Design the first of three jaws for an 80 mm chuck that holds parts for laser marking. The three stand 120° apart. The set grips rods from 3 to 20 mm on the outside and rings with bores from 30 to 60 mm.

Heights are from the chuck's face. The jaw slides in a radial slot 12 mm wide. Ribs on both walls, 2.5 mm proud, span 3 to 10 mm below the face. Under the slot turns a spiral ridge of 5 mm pitch, its crest 12.8 mm and its floor 15.8 mm below the face. Seen from the front, it grows outward anticlockwise. The groove is 2.7 mm wide, and its walls have radii between 14.6 and 26.9 mm. When the jaw's tip is 8 mm from the axis, the groove's middle crosses this slot 17 and 22 mm from the axis.

The grip is about 4 kN a jaw, shared by two turns of the spiral. Users take the jaws out and must be able to tell which is which. 1,500 a year.

Rods and rings need opposite faces, so one jaw carries both. The nose narrows to 1.6 mm with flanks at about 60°, so three can close to 1 mm from the axis. Behind it, steps at 11.5 and 22 mm face outward for bores of 25 to 70 mm. They are curved to 12.5 and 23 mm, the smallest bore each one meets, so larger bores touch at the middle.

Below are five teeth, 2.5 mm thick and 3 mm high. The outer flank has a radius of 14 mm and the inner one 29 mm, so neither digs in anywhere on the spiral. With 2 kN on a tooth, bending at its root is about 300 MPa.

The jaw is milled from 42CrMo4, hardened through to 48 HRC since the teeth are too thin for a deep case, and ground. Side grooves 7.1 mm high take the ribs with 0.1 mm of play. One dot in a groove marks it as number one.

The model, in build123d:

```python
"""Jaw 1: x runs outward from its tip, z up from the chuck's face."""

from math import pi, radians, sqrt, tan
from build123d import *

EDGE = 0.5  # chamfer of edges and lead-ins
DRILL_POINT, JIG_POINT = 140, 118  # carbide and HSS drills
JAW_SLOT_W = 12
RIB_TOP = 3
RIB_H = 7
RUN = 0.06  # running play on a diameter or width
DOT_D, DOT_DEPTH, DOT_PITCH = 2, 0.3, 3.5
SPIRAL_PITCH = 5
SPIRAL_START = 14.5
JAW_L, JAW_W, JAW_WEB, JAW_SOLE = 32, JAW_SLOT_W - RUN, 5, -12.5
JAW_GROOVE_PLAY = 0.1
JAW_STEPS, INSIDE_RISERS, OUTSIDE_RISERS = (4, 10, 16), (11.5, 22), (10, 20.5)
JAW_RISE = JAW_STEPS[1] - JAW_STEPS[0]
INSIDE_RISER_R, OUTSIDE_RISER_R = (12.5, 23), (22, 32.5)
NOSE_W, NOSE_L, NOSE_GROOVES, NOSE_GROOVE_DEPTH = 1.6, 3, (3.5, 8, 12.5), 1.5
SERRATIONS, SERRATION_W, SERRATION_DEPTH = (0, 3), 1.5, 0.7
JAW_TEETH, TOOTH_W, TOOTH_H, TOOTH_R = 5, 2.5, 3, (29, 14)  # inner and outer flank clear the spiral at every radius
JAW_OPEN = 8


def point_length(d, point=DRILL_POINT):
    """Length of a drill's point."""
    return d / 2 / tan(radians(point / 2))


def turned(*outline):
    """A solid of revolution about Z from (radius, z) corners."""
    with BuildPart() as solid:
        with BuildSketch(Plane.XZ):
            Polygon(*outline, align=None)
        revolve(axis=Axis.Z)
    return solid.part


def drilled_hole(d, depth, point=DRILL_POINT):
    """A blind hole from z = 0 down, with the drill's point."""
    return turned((0, 0), (0, -depth - point_length(d, point)), (d / 2, -depth), (d / 2, 0))


def rim(part, radius, z):
    """The circular edges of that radius at that height."""
    return [e for e in part.edges().filter_by(GeomType.CIRCLE) if abs(e.radius - radius) < 1e-3 and abs(e.center().Z - z) < 1e-3]


def jaw_outline():
    with BuildSketch() as outline:
        Polygon((0, -NOSE_W / 2), (NOSE_L, -JAW_W / 2), (JAW_L, -JAW_W / 2), (JAW_L, JAW_W / 2), (NOSE_L, JAW_W / 2), (0, NOSE_W / 2), align=None)
    return outline.sketch


def jaw_risers(inside):
    """Centre and radius of each gripping step, and the height that it rises from."""
    if inside:
        return [(x - r, r, z) for x, r, z in zip(INSIDE_RISERS, INSIDE_RISER_R, JAW_STEPS[1::-1])]
    return [(x - r, r, z) for x, r, z in zip(OUTSIDE_RISERS, OUTSIDE_RISER_R, JAW_STEPS)]


TOOTH_ASIDE = SPIRAL_PITCH / (2 * pi)  # the spiral's centre of curvature


def tooth_places(number):
    """Each jaw's teeth lie a third of a pitch further out."""
    return [SPIRAL_START - JAW_OPEN + SPIRAL_PITCH * (k + (number - 1) / 3 - 0.5) for k in range(JAW_TEETH)]


def jaw_teeth(number):
    """Crescents that run in the spiral's groove."""
    with BuildSketch() as tooth:
        with Locations((TOOTH_W / 2 - TOOTH_R[1], TOOTH_ASIDE)):
            Circle(TOOTH_R[1])
        with Locations((-TOOTH_W / 2 - TOOTH_R[0], TOOTH_ASIDE)):
            Circle(TOOTH_R[0], mode=Mode.SUBTRACT)
        Rectangle(JAW_L, JAW_W, mode=Mode.INTERSECT)
    with BuildSketch() as teeth:
        with Locations(*[(x, 0) for x in tooth_places(number)]):
            add(tooth.sketch)
        add(jaw_outline(), mode=Mode.INTERSECT)
    return teeth.sketch


def jaw_dots(number):
    """On the floor of a guide groove, from its outer end."""
    return [Location((JAW_L - (dot + 1) * DOT_PITCH, JAW_WEB / 2, -RIB_TOP - RIB_H / 2), (-90, 0, 0)) for dot in range(number)]


number = 1
inside = True

with BuildPart() as part:
    extrude(Pos(0, 0, JAW_SOLE) * jaw_outline(), amount=JAW_STEPS[-1] - JAW_SOLE)
    for centre, radius, z in jaw_risers(inside):
        for deeper, low, high in [(0, 0, JAW_L), *[(SERRATION_DEPTH, at, SERRATION_W) for at in SERRATIONS]]:
            with BuildSketch(Plane.XY.offset(z + low)):
                with Locations((centre, 0)):
                    if inside:
                        Rectangle(2 * JAW_L, 2 * JAW_W, align=(Align.MIN, Align.CENTER))
                        Circle(radius - deeper, mode=Mode.SUBTRACT)
                    else:
                        Circle(radius + deeper)
            extrude(amount=high, mode=Mode.SUBTRACT)
    chamfer([e for _, radius, z in jaw_risers(inside) for e in rim(part, radius, z + JAW_RISE)], EDGE)
    with Locations(*[(0, side * (JAW_WEB + JAW_W) / 2, -RIB_TOP - RIB_H / 2) for side in (-1, 1)]):  # guide grooves
        Box(2 * JAW_L, JAW_W, RIB_H + JAW_GROOVE_PLAY, mode=Mode.SUBTRACT)
    with Locations(*jaw_dots(number)):
        add(drilled_hole(DOT_D, DOT_DEPTH, JIG_POINT), mode=Mode.SUBTRACT)
    if inside:
        with Locations(*[Location((0, 0, z), (0, 45, 0)) for z in NOSE_GROOVES]):
            Box(NOSE_GROOVE_DEPTH * sqrt(2), JAW_W, NOSE_GROOVE_DEPTH * sqrt(2), mode=Mode.SUBTRACT)
    extrude(Pos(0, 0, JAW_SOLE) * jaw_teeth(number), amount=TOOTH_H, dir=(0, 0, -1))

result = part.part
```
